In a sewing machine's stitch feed, an eccentric on the main shaft pushes and pulls a linkage once a turn. This rod joins the two.
- Big end: runs on a steel sheave 29.96 mm across and 10 mm wide, at up to 3,000 turns a minute.
- Small end: holds a steel pin 8.03 mm thick, pressed in, 84 mm from the sheave's centre. The pin turns in links on both sides, not in the rod.
- Those links leave a slot 10 mm wide, in which the whole rod must move freely.
- Force along the rod: 250 N each way, inertia included.
- A 2 mm oil tube comes to the big end from the side facing away from the pin.
- 20 are needed each year.

The big end slides on steel all day, so the rod itself is the bearing: phosphor bronze, with no bush to press in. At 250 N the pressure is 250 / (30 x 9.8) = 0.85 MPa.

It is milled from plate, both eyes bored and reamed in one holding to keep them parallel. Thickness is 9.8 mm, which leaves 0.1 mm a side in the 10 mm slot.

Both eyes have a 4 mm rim. The weakest section in plain pull is across either eye: 250 / (2 x 4 x 9.8) = 3.2 MPa. The bar between them is 9 mm wide and runs into the eyes with 4.5 mm radii.

The small eye is reamed to 8 mm, so the pin is held by 0.03 mm of interference. A 2 mm hole through the big rim, opposite the pin, takes the oil straight to the sheave.

The part in CadQuery (millimetres):

```python
"""Eccentric rod."""

import cadquery as cq

LEAD_IN = 0.4
END_PLAY = 0.1
PIVOT_D = 7
FEED_ECCENTRIC_D = 30
ECCENTRIC_ROD = 84


def seat(body, x, diameter):
    """An H7 bore with its lead-in."""
    return (
        body.faces(">Z")
        .workplane(origin=(0, 0, thickness))
        .pushPoints([(x, 0)])
        .cskHole(diameter, diameter + 2 * LEAD_IN, 90)
    )


length = ECCENTRIC_ROD
big = FEED_ECCENTRIC_D
small = PIVOT_D + 1
thickness = 10 - 2 * END_PLAY
rim = 4

rod = (
    cq.Workplane("XY")
    .center(length / 2, 0)
    .rect(length, 9)
    .extrude(thickness)
    .union(cq.Workplane("XY").circle(big / 2 + rim).extrude(thickness))
    .union(cq.Workplane("XY").center(length, 0).circle(small / 2 + rim).extrude(thickness))
    .edges("|Z")
    .filter(lambda e: abs(abs(e.Center().y) - 4.5) < 0.01)
    .fillet(4.5)
)
rod = seat(rod, 0, big)
rod = seat(rod, length, small)

oil = cq.Workplane("YZ", origin=(0, 0, thickness / 2)).circle(1).extrude(-big)

result = rod.cut(oil)
```
